Forty carriers a year, each under 2 kg, join eight air grippers to a take-out robot's wrist, carry 1.4 kg at 10 m/s² in dry air and hold jaw tips, 50 mm outboard of their grippers' screws, within 0.3 mm. From the wrist's centre, x across and y down, the wrist has eight M6 threads on a 55 mm circle, 22.5° off vertical, a 31.5 mm spigot 3 mm high and a 6 mm dowel 5 mm high at y −27.5. In front, on both sides, 23 mm gripper bodies start at x 30.5, y 294, 363, 462 and 531, with two M3 threads 16 mm apart at x 53.5, 5 mm deep, 29 mm noses from x 68.3 and jaws from x 76; M4 screws hold an air block at (±7.5, 443), a rail at (−8, 95 and 120) and relays at (−33, 81.7) and (34, 46.3).

The jaw tips set the hardest demand. M3 screws in 3.4 mm holes would let a tip wander 1.3 mm, so each body gets a seat 23.3 mm wide and 3 mm deep. Its sides centre the body within 0.15 mm and a rear shoulder squares it. The seat's rear corners are relieved, because a cutter can't leave them sharp.

I mill the carrier from 8 mm 6061-T6 plate, with both faces left as rolled. The thickness is 3 mm of seat, 2 mm of floor and 3 mm of counterbore from behind. An M3 × 6 screw then enters the gripper by 4 mm, short of the 5 mm limit.

The head is 145 mm wide, ending 3.5 mm short of the jaws. The neck needs only 100 mm, and the whole weighs about 1.5 kg. A 31.5 H7 recess, 4 mm deep, and a blind 6 H7 hole take spigot and dowel, since eight 6.6 mm clearance holes alone would let the lowest row swing 5.8 mm.

The part in build123d (millimetres):

```python
"""Plate. The origin is the middle of its lower edge, in the front face: x across, y up, z out of the front. The wrist's centre is at y = 558."""

import math
from build123d import *

PLATE_L, NECK_W, HEAD_W, HEAD_L, CORNER_R = 600, 100, 145, 293, 10
PLATE_T = 8
EDGE = 0.5
WRIST_Y, WRIST_PCD, WRIST_HOLES, WRIST_D, WRIST_CSK = 558, 55, 8, 6.6, 8  # eight M6 to the robot's wrist
PILOT_D, PILOT_DEPTH = 31.5, 4  # H7 recess in the back for the wrist's spigot, as on an ISO 9409-1-50 flange
DOWEL_Y, DOWEL_D, DOWEL_DEPTH = WRIST_Y + WRIST_PCD / 2, 6, 5.5  # blind H7 hole in the back for the wrist's ISO 8734 dowel
FIRST_STATION, OUTER_PITCH, INNER_PITCH = 27, 69, 99
STATIONS = [FIRST_STATION + up for up in (2 * OUTER_PITCH + INNER_PITCH, OUTER_PITCH + INNER_PITCH, OUTER_PITCH, 0)]
POCKET_X, POCKET_W, POCKET_R = 24.5, 33, 5
POCKET_D = 1.5
NEST_D, NEST_PLAY, NEST_R, NEST_END = 3, 0.3, 2, 66  # in each pocket, a seat that centres the gripper's extruded body by its sides and squares it by its rear
REAR_X = 30.5
M3_CLEAR = 3.4
SINK_D, SINK_DEPTH = 6, 3  # gripper screws, from behind
BODY_W = 23
MOUNT_X, MOUNT_PITCH = 23, 16
LEAD_IN = 0.3
MANIFOLD_Y = 107.5
GALLERY_X = 7.5
MANIFOLD_FIX = 7.5
RAIL_X = -8
RAIL_Y = 450.5
RAIL_FIX = 25
BLOCK_X = 0.5
BLOCK_Y = 494
BLOCK_FIXES = [(-33.5, -17.7), (33.5, 17.7)]
UP = (Align.CENTER, Align.CENTER, Align.MIN)
CUT = Mode.SUBTRACT
PLATE_MOUNTS = [(s * (REAR_X + MOUNT_X), y + v * MOUNT_PITCH / 2) for s in (-1, 1) for y in STATIONS for v in (-1, 1)]
PLATE_TAPS = (
    [(s * GALLERY_X, MANIFOLD_Y + MANIFOLD_FIX) for s in (-1, 1)]
    + [(RAIL_X, RAIL_Y + s * RAIL_FIX / 2) for s in (-1, 1)]
    + [(BLOCK_X + x, BLOCK_Y + y) for x, y in BLOCK_FIXES]
)
PLATE_OUTLINE = [
    (-HEAD_W / 2, 0), (-HEAD_W / 2, HEAD_L), (-NECK_W / 2, HEAD_L), (-NECK_W / 2, PLATE_L),
    (NECK_W / 2, PLATE_L), (NECK_W / 2, HEAD_L), (HEAD_W / 2, HEAD_L), (HEAD_W / 2, 0),
]
NEST_SIDE, NEST_RELIEF = (BODY_W + NEST_PLAY) / 2, REAR_X - NEST_R - EDGE
NEST_RIM = [
    (NEST_END, POCKET_W / 2, NEST_R), (NEST_END, NEST_SIDE, 0),
    (NEST_RELIEF, NEST_SIDE, NEST_R), (NEST_RELIEF, NEST_SIDE - 2 * NEST_R - EDGE, NEST_R), (REAR_X, NEST_SIDE - 2 * NEST_R - EDGE, 0),
]
NEST_RIM += [(x, -y, r) for x, y, r in reversed(NEST_RIM)]


def drilled(mouths, way, d, depth, point=140, lead=0.0):
    """Drills from each mouth along `way`: the full diameter to `depth`, then the drill's point; `lead` chamfers the mouth."""
    tip = d / 2 / math.tan(math.radians(point / 2))
    with Locations(*[Plane(mouth, z_dir=way) for mouth in mouths]):
        Cylinder(d / 2, depth, align=UP, mode=CUT)
        if lead:
            Cone(d / 2 + lead, d / 2, lead, align=UP, mode=CUT)
        if point < 180:
            with Locations((0, 0, depth)):
                Cone(d / 2, 0, tip, align=UP, mode=CUT)


def near(vertices, *points):
    return [v for v in vertices if any(math.dist((v.X, v.Y), p) < 0.01 for p in points)]


with BuildPart() as plate:
    with BuildSketch() as outline:
        Polygon(*reversed(PLATE_OUTLINE), align=None)
        fillet(outline.vertices(), CORNER_R)
    extrude(amount=-PLATE_T)
    with BuildSketch():
        with Locations(*[(s * HEAD_W / 2, y) for s in (-1, 1) for y in STATIONS]):
            RectangleRounded(HEAD_W - 2 * POCKET_X, POCKET_W, POCKET_R)
    extrude(amount=-POCKET_D, mode=CUT)
    faces = plate.faces().sort_by(Axis.Z)
    chamfer(faces[-1].edges() + faces[0].edges(), EDGE)
    with BuildSketch(mode=Mode.PRIVATE) as nest:
        Polygon((HEAD_W, NEST_RIM[0][1]), *[p[:2] for p in NEST_RIM], (HEAD_W, NEST_RIM[-1][1]), align=None)
        fillet(near(nest.vertices(), *[(x, y) for x, y, r in NEST_RIM if r]), NEST_R)
    with BuildSketch():
        with Locations(*[(0, y) for y in STATIONS]), PolarLocations(0, 2):
            add(nest.sketch)
    extrude(amount=-NEST_D, mode=CUT)
    rims = plate.edges(Select.NEW).filter_by(Plane.XY).group_by(Axis.Z)[-1]
    chamfer(rims.filter_by_position(Axis.X, 1 - NEST_END, NEST_END - 1), LEAD_IN)
    with Locations((0, WRIST_Y)), PolarLocations(WRIST_PCD / 2, WRIST_HOLES, 180 / WRIST_HOLES):
        CounterSinkHole(WRIST_D / 2, WRIST_CSK / 2, counter_sink_angle=90)
    drilled([(0, WRIST_Y, -PLATE_T)], (0, 0, 1), PILOT_D, PILOT_DEPTH, 180, EDGE)
    drilled([(0, DOWEL_Y, -PLATE_T)], (0, 0, 1), DOWEL_D - 0.2, DOWEL_DEPTH + 0.6, 180)
    drilled([(0, DOWEL_Y, -PLATE_T)], (0, 0, 1), DOWEL_D, DOWEL_DEPTH, 180, EDGE)
    with Locations(*[Plane((x, y, -PLATE_T), z_dir=(0, 0, -1)) for x, y in PLATE_MOUNTS]):
        CounterBoreHole(M3_CLEAR / 2, SINK_D / 2, SINK_DEPTH)
    with Locations(*PLATE_TAPS):
        Hole(4 / 2)

result = plate.part
```
